The base of a rail-running crane is a frame of mild-steel plates with an open well, and needs a cross member at the well's front edge. It spans the two side plates, whose inner faces stand 293.65 mm each side of the middle. Measured from the track, a top plate lies on it at 263.2 mm. Two lengthwise members, 38.1 mm square, butt against its rear face beside the side plates, with their tops at the same height. Cables pass below 205 mm, and a service opening starts 85 mm in front of the well. If the 5 kN crane rocks onto two diagonal wheels, the side plates pitch against each other with up to 1.6 kN m about the member's axis, shared with the rest of the frame. The room is clean and dry; 60 are needed a year.

The load is twist, so the section must be closed. I take stock square tube of S235, 50.8 mm with a 3.2 mm wall, which welds to the plates round it. If it had to take the whole 1.6 kN m alone, the shear would be 1,600,000 / (2 x 47.6² x 3.2) = 110 MPa, still below yield. An open channel of this size and wall would fail many times over.

The flat top carries the top plate, and the flat rear face takes both lengthwise members without any notching. Its underside comes at 212.4 mm, clear of the cables.

The tube is sawn square to 587.3 mm, the distance between the side plates. Welding closes both ends, so a 4 mm hole at mid-length in the lower wall lets the hot air out.

The part in OpenSCAD (millimetres):

```openscad
// Cross tube. Drawn along z from one side plate's inner face, about the tube's own axis; in the crane y points up and x to the rear.

$fn = 96;

PLATE_6 = 6.35;
FRAME_X = 300;
WELL_X = FRAME_X - PLATE_6;
CROSS_TUBE = 50.8;
CROSS_WALL = 3.2;
CROSS_CORNER = 5;
WELD_VENT = 4;

module rounded_square(size, r) {
    offset(r = r)
        square(size - 2 * r, center = true);
}

// Square tube with a vent underneath, since the welds close both ends.
module frame_tube(size, length) {
    inside = size - 2 * CROSS_WALL;
    difference() {
        linear_extrude(height = length)
            difference() {
                rounded_square(size, CROSS_CORNER);
                rounded_square(inside, CROSS_CORNER - CROSS_WALL);
            }
        translate([0, 0, length / 2])
            rotate([90, 0, 0])
                cylinder(d = WELD_VENT, h = size);
    }
}

frame_tube(CROSS_TUBE, 2 * WELL_X);
```
